This part carries a tailstock's sliding quill above a router table. Lengths are from its front face, heights from the table.

- Table: M10 bolts with 20 mm washers, in T-slots 40 mm apart across the axis.
- Quill: 24.984 to 24.993 mm diameter, axis at 65 mm within ±0.025; play 0.007 to 0.029 mm.
- Rear cap: seats at 85 mm; spigot 27.97 x 2 mm; three M4 screws on a 36 mm circle, one at the top, reaching 10.5 mm in.
- Quill lock: two 15.9 mm round cotters on a cross axis at 24.5 mm, height 82 mm. They span from 23.5 mm on the lever side to 17.5 mm beyond the centre plane and need 1 mm to back off.
- Guide screw: M8, lever side, at 12 mm, height 65 mm.

Loads are 1,000 N rearward on the axis and 300 N downward, 127 mm ahead of the face. Keep it under 1.2 kg and 110 mm wide. Dusty, dry. 3,000 a year.

The mass limit rules out iron, so the body is aluminium 6061-T6. At 3,000 a year a T-shaped extrusion pays: it is sawn to 85 mm, then milled, bored, honed and anodised with the bore masked.

The foot is 90 mm wide and 16 mm thick, the block 48 mm wide. That leaves 21 mm of foot each side, enough for a 20 mm washer. The four slots are 12 mm wide, round-ended and open at the edge, so bolts already in the table slide in along its T-slots from both sides.

The bore is 25 H6 with 11.5 mm of wall each side, which also gives the M8 guide screw its thread. A counterbore of 28 mm, 2.5 mm deep, centres the cap.

The lock's cross bore is 16 mm and blind, 44 mm deep. It leaves 4 mm of wall at its end and 4 mm above, and it breaks 3.5 mm into the top of the quill's bore, where the cotters must reach the quill. The bottom of the bore stays whole to take their push.

The model, in CadQuery:

```python
"""Body."""

import cadquery as cq

EDGE = 0.5  # broken edges
CENTRE_HEIGHT = 65
BODY_L, BODY_W, BODY_H = 85, 48, 94
FOOT_W, FOOT_H = 90, 16
TOP_CHAMFER, END_CHAMFER, FOOT_CHAMFER = 1.2, 0.8, 0.6
SLOT_W, SLOT_PITCH, SLOT_L = 12, 40, 20  # for M10 table bolts
SLOT_XS = [(BODY_L - SLOT_PITCH) / 2, (BODY_L + SLOT_PITCH) / 2]
BORE = 25
GUIDE_X = 12
GUIDE_THREAD = 8
CAP_SCREWS, CAP_CIRCLE, CAP_TURN, CAP_SCREW_D = 3, 36, 180, 4  # one screw at the top
CAP_TAP_DEPTH = 12
SPIGOT_D = 28
SPIGOT_L = 2
LOCK_X, LOCK_RISE = 24.5, 17  # above the quill's axis
LOCK_BORE, LOCK_DEPTH = 16, 44  # blind, from the lever side


def body_section():
    """The extruded T as (y, z) corners."""
    foot, wall = FOOT_W / 2, BODY_W / 2
    half = [(foot, 0), (foot, FOOT_H - FOOT_CHAMFER), (foot - FOOT_CHAMFER, FOOT_H), (wall, FOOT_H), (wall, BODY_H - TOP_CHAMFER), (wall - TOP_CHAMFER, BODY_H)]
    return half + [(-y, z) for y, z in reversed(half)]


def on_axis(x, side=1):
    """A workplane on the quill's axis: z points out of the end, x down."""
    return cq.Workplane(cq.Plane(origin=(x, 0, CENTRE_HEIGHT), xDir=(0, 0, -1), normal=(side, 0, 0)))


def across(x, y, rise=0):
    """A workplane on a cross hole: z points out of the lever side, toward +y."""
    return cq.Workplane("ZX", origin=(x, y, CENTRE_HEIGHT + rise))


body = (
    cq.Workplane("YZ")
    .polyline(body_section())
    .close()
    .extrude(BODY_L)
    .faces("<X or >X")
    .edges()
    .chamfer(END_CHAMFER)
)

slots = cq.Workplane("XY", origin=(0, 0, FOOT_H - FOOT_CHAMFER)).pushPoints(
    [(x, side * FOOT_W / 2) for x in SLOT_XS for side in (-1, 1)]
)
body = body.cut(slots.slot2D(2 * SLOT_L, SLOT_W, 90).extrude(-FOOT_H))
body = body.cut(slots.slot2D(2 * SLOT_L, SLOT_W, 90).extrude(FOOT_CHAMFER, taper=-45))

result = (
    body.copyWorkplane(on_axis(BODY_L))
    .cboreHole(BORE, SPIGOT_D, SPIGOT_L + EDGE)
    .copyWorkplane(on_axis(BODY_L))
    .polarArray(CAP_CIRCLE / 2, CAP_TURN, 360, CAP_SCREWS)
    .hole(CAP_SCREW_D, CAP_TAP_DEPTH)
    .copyWorkplane(on_axis(0, side=-1))
    .cskHole(BORE, BORE + 2 * EDGE, 90)
    .copyWorkplane(across(LOCK_X, BODY_W / 2, LOCK_RISE))
    .hole(LOCK_BORE, LOCK_DEPTH)
    .copyWorkplane(across(GUIDE_X, BODY_W / 2))
    .hole(GUIDE_THREAD, BODY_W / 2)
)
```
